This is the last wheel of a walking toy's gearbox. It turns the crankshaft that moves four legs, and is also that shaft's inner bearing journal. Datum: z = 0 is the wheel's inner face, on the crank's axis.

Requirements:
- Driven by 8 teeth, module 0.7, shift +0.25, centres 11.2 mm, from z = -0.35 to 4.65. Ratio 23 to 8.
- A 3 mm stop on the axis ends at z = -0.1.
- The housing's bearing is 7.55 mm across, from z = 4.7 to 7.05.
- The crank's hub begins at z = 7.25. A steel hexagon, 4.5 mm over its flats and 8.5 mm long, enters it by 3.3 mm and must not work loose inward.
- 85 rpm, both ways, greased.
- 0.12 N·m when stalled, about 0.4 N·m when a leg is stopped at speed.
- 200,000 a year.

At 0.4 N·m the teeth carry 0.4 / 0.00805 = 50 N. I make the 23 teeth 4.6 mm wide, nearly the whole width of the driving gear: 50 / (4.6 × 0.7 × 0.35) = 44 MPa, which acetal can take.

A solid wheel of that width would sink as it cools and spoil the teeth. A ring 2.6 mm deep is therefore cored out between hub and rim, which leaves a 2 mm web.

The journal is 7.4 mm across and runs up to the crank's hub at z = 7.25. That gives 0.15 mm of play in the bearing and still leaves more than 1 mm of wall over most of the hexagon's corners.

The hexagon's socket is 4.44 mm over its flats, for a press fit, and 5.2 mm deep. It is blind. Its 2 mm floor keeps the steel from moving inward, and also runs against the stop on the axis.

The model, in build123d:

```python
"""Output gear."""

import math
from build123d import *

LONG_DRAFT = 0.6  # tall bosses and deep cores
PLAY = 0.2  # across a running pin, and between neighbours on a shaft
SEAT_PLAY = 0.1  # across a shaft that only lies in its seat
GRIP = 0.06  # across a pressed pin
LEAD = 0.3  # lead-in chamfers
STRAIGHT = 2.9  # the length of a pin or socket that grips, and has no draft
SLOPE = math.tan(math.radians(LONG_DRAFT))
INNER_LEG_X = 25
LINK_T = 2
LAYER = LINK_T + PLAY
BANK_HALF = 2 * LAYER + PLAY / 2  # half the length of a crank pin
CRANK_HUB_L = 4
HEX_AF = 4.5
GEAR_JOURNAL_D = 7.4
CRANK_FLOOR = 0.6  # closes a crank's socket, so that the steel hexagon can't work out into the rods' path
HEX_IN = CRANK_HUB_L - CRANK_FLOOR - SEAT_PLAY  # how far a hexagon enters a crank
BACKLASH = 0.08
OUTPUT_WHEEL = (23, 0.25, 0.7)
HEX_SHAFT_L = 8.5
GEAR_T = 2
OUTPUT_GEAR_T = 4.6
OUTPUT_GEAR_X = 9.25


def flat(*points):
    return Face(Wire.make_polygon(points))


def slab(face, z0, z1, draft=0.0):
    """The face laid at z0 and drawn to z1; with draft it narrows on the way."""
    face, way = Pos(0, 0, z0) * face, Vector(0, 0, z1 - z0)
    if not draft:
        return Solid.extrude(face, way)
    return Solid.extrude_taper(face if face.normal_at().dot(way) > 0 else -face, way, draft)


def turned(profile, at=(0, 0)):
    """The profile (radius, z) revolved about Z through at."""
    return Pos(at[0], at[1]) * Solid.revolve(flat(*[(r, 0, z) for r, z in profile]), 360, Axis.Z)


def peg(d, root, end, at=(0, 0)):
    """A pin with a lead-in at its end; it is straight over its last few millimetres, and drafted from there to its root."""
    way, rest = math.copysign(1, end - root), abs(end - root) - STRAIGHT
    taper = [(d / 2 + rest * SLOPE, root), (d / 2, end - way * STRAIGHT)] if rest > 0.1 else [(d / 2, root)]
    return turned([(0, root), *taper, (d / 2, end - way * LEAD), (d / 2 - LEAD, end), (0, end)], at)


def hexagon(af, root, end, at=(0, 0), lead=-LEAD):
    """A hexagon with its corners on X, and a lead-in at its end: inward on a stub, outward in a socket."""
    ring = lambda a, z: Wire.make_polygon([Vector(at[0], at[1], z) + Vector(a / math.sqrt(3), 0).rotate(Axis.Z, 60 * k) for k in range(6)])
    return Solid.make_loft([ring(af, root), ring(af, end - math.copysign(lead, end - root)), ring(af + 2 * lead, end)], ruled=True)


def gear(teeth, shift, module):
    """Involute teeth at 20 degrees with round roots, the first on X; each flank is one arc"""
    pitch, pressure = module * teeth / 2, math.radians(20)
    base, tip, foot, root = pitch * math.cos(pressure), *(pitch + module * (shift + height) for height in (0.95, -0.95, -1.25))
    roll = lambda a: math.tan(a) - a
    half = lambda r: (math.pi / 2 + 2 * shift * math.tan(pressure) - BACKLASH / module) / teeth + roll(pressure) - roll(math.acos(min(base / r, 1)))
    spot = lambda r, k, side: Vector(r, 0).rotate(Axis.Z, 360 * k / teeth + side * math.degrees(half(r)))
    edges = []
    for k in range(teeth):
        edges += [Edge.make_three_point_arc(*(spot(r, k, -1) for r in (foot, (foot + tip) / 2, tip))), Edge.make_line(spot(tip, k, -1), spot(tip, k, 1)),
                  Edge.make_three_point_arc(*(spot(r, k, 1) for r in (tip, (foot + tip) / 2, foot))),
                  Edge.make_three_point_arc(spot(foot, k, 1), spot(root, k + 0.5, 0), spot(foot, k + 1, -1))]
    return Face(Wire(edges))


def cut(*tools):
    add(list(tools), mode=Mode.SUBTRACT)


end, web = INNER_LEG_X - BANK_HALF - CRANK_HUB_L - OUTPUT_GEAR_X, OUTPUT_GEAR_T - GEAR_T
with BuildPart() as wheel:
    add(slab(gear(*OUTPUT_WHEEL), 0, OUTPUT_GEAR_T))
    add(peg(GEAR_JOURNAL_D, OUTPUT_GEAR_T, end))
    cut(turned([(3.9, 0), (5.6, 0), (5.5, web), (4, web)]))  # cored between hub and rim
    cut(hexagon(HEX_AF - GRIP, end + HEX_IN - HEX_SHAFT_L, end, lead=LEAD))

result = wheel.part
```
